Small brushed motor, 1.6 mN m at stall and 14,000 rpm in both directions: it needs a pinion for the first mesh of a servo. The shaft is 1 mm across, with a flat that leaves 0.75 over its last 1.5 mm; the shoulder where the flat begins is the datum.

The wheel has 43 teeth of module 0.25 at 20°, shifted by -0.35, and is 11.2 mm across. Its teeth are 0.05 mm thinner than full, which is all the backlash of the mesh. It stands at 6.5 mm centres and occupies 0.4 to 1.2 above the datum. A fixed roof lies at 1.7, and the room round the shaft is 3.8 across. The pinion may neither slip nor creep off. Quantity: 200,000 a year.

The centres and the wheel leave 9 teeth for the pinion. A shift of +0.35 module goes with the wheel's -0.35. It is then 2.9 mm across the tips.

The tooth load is only 1.6 / 1.125 = 1.4 N, so moulded PA6 is strong enough. Its toughness matters more, because just 0.35 mm of material is left between bore and tooth roots, and the bore is a press fit.

That bore copies the flatted shaft and is 0.03 mm tight all round, flat included. The flat carries the torque, and the even grip keeps the pinion true. At 1.5 mm long it covers the wheel's face with room at both ends. The shaft's shoulder stops it below, and the roof, 0.2 mm above, keeps it from creeping off. The mouth of the bore is chamfered to start on the shaft.

The part in build123d (millimetres):

```python
"""Motor pinion. Keyed on the flat of the motor's shaft, and shut in between the flat's shoulder and the fixed roof"""

import math
from build123d import *

KEY_PRESS = 0.03
BREAK = 0.15
MESH_1 = (0.25, 9, 43, 0.9, 0.05)
PRESSURE_ANGLE = 20
PINION_SHIFT = 0.35
ROOT_CLEARANCE = 0.25
PINION_FILLET = 0.45
UNDERCUT = 0.04  # in modules; at the foot of a pinion, it clears the tips of the wheel
PINION_H = 1.5
MOTOR_SHAFT_D = 1
MOTOR_SHAFT_FLAT = 0.75


def polar(radius, degrees):
    return radius * math.cos(math.radians(degrees)), radius * math.sin(math.radians(degrees))


def flatted(diameter, across_flat):
    """A shaft's section with a flat toward +x."""
    with BuildSketch() as plan:
        Circle(diameter / 2)
        with Locations((across_flat - diameter / 2, 0)):
            Rectangle(diameter, 2 * diameter, align=(Align.MIN, Align.CENTER), mode=Mode.SUBTRACT)
    return plan.sketch


def involute_gear(module, teeth, shift, addendum, mate_addendum, root_fillet, backlash=0, undercut=0, first_tooth=0):
    """Involute spur teeth with full round roots; the first tooth points at that angle."""
    pressure = math.radians(PRESSURE_ANGLE)
    pitch = module * teeth / 2
    base = pitch * math.cos(pressure)
    tip, root = pitch + module * addendum, pitch - module * (mate_addendum + ROOT_CLEARANCE)
    foot = root + module * root_fillet
    start = max(base, foot)
    thickness = math.pi / 2 + 2 * shift * math.tan(pressure) - backlash / module

    def half_angle(radius):
        roll = math.acos(base / radius)
        return math.degrees(thickness / teeth + math.tan(pressure) - pressure - math.tan(roll) + roll)

    radii = [start + share * (tip - start) for share in (0, 0.1, 0.33, 0.65, 1)]
    step, root_half = 360 / teeth, half_angle(start) - math.degrees(undercut * module / foot)
    edges = []
    for k in range(teeth):
        middle = first_tooth + k * step
        rising = [polar(radius, middle - half_angle(radius)) for radius in radii]
        falling = [polar(radius, middle + half_angle(radius)) for radius in reversed(radii)]
        gap = [polar(foot, middle + root_half), polar(root, middle + step / 2), polar(foot, middle + step - root_half)]
        crest = [rising[-1], polar(tip, middle), falling[0]]
        edges += [Edge.make_three_point_arc(*points) for points in (rising[:3], rising[2:], crest, falling[:3], falling[2:], gap)]
        if start > foot:
            edges += [Edge.make_line(polar(foot, middle - root_half), rising[0]), Edge.make_line(falling[-1], gap[0])]
    return Face(Wire(edges))


def pinion(mesh):
    """A tooth points along +x. It keeps its full thickness, so that its tips stay blunt."""
    module, teeth, _, wheel_addendum, _ = mesh
    return involute_gear(module, teeth, PINION_SHIFT, 1 + PINION_SHIFT, wheel_addendum, PINION_FILLET, undercut=UNDERCUT)


def pinion_bore():
    """Equally tight all round the flatted end of the motor's shaft, so that the pinion runs true."""
    return flatted(MOTOR_SHAFT_D - KEY_PRESS, MOTOR_SHAFT_FLAT - KEY_PRESS)


with BuildPart() as gear:
    with BuildSketch():
        add(pinion(MESH_1))
        add(pinion_bore(), mode=Mode.SUBTRACT)
    extrude(amount=PINION_H)
    chamfer(gear.faces().sort_by(Axis.Z)[0].inner_wires().edges(), BREAK)

result = gear.part
```
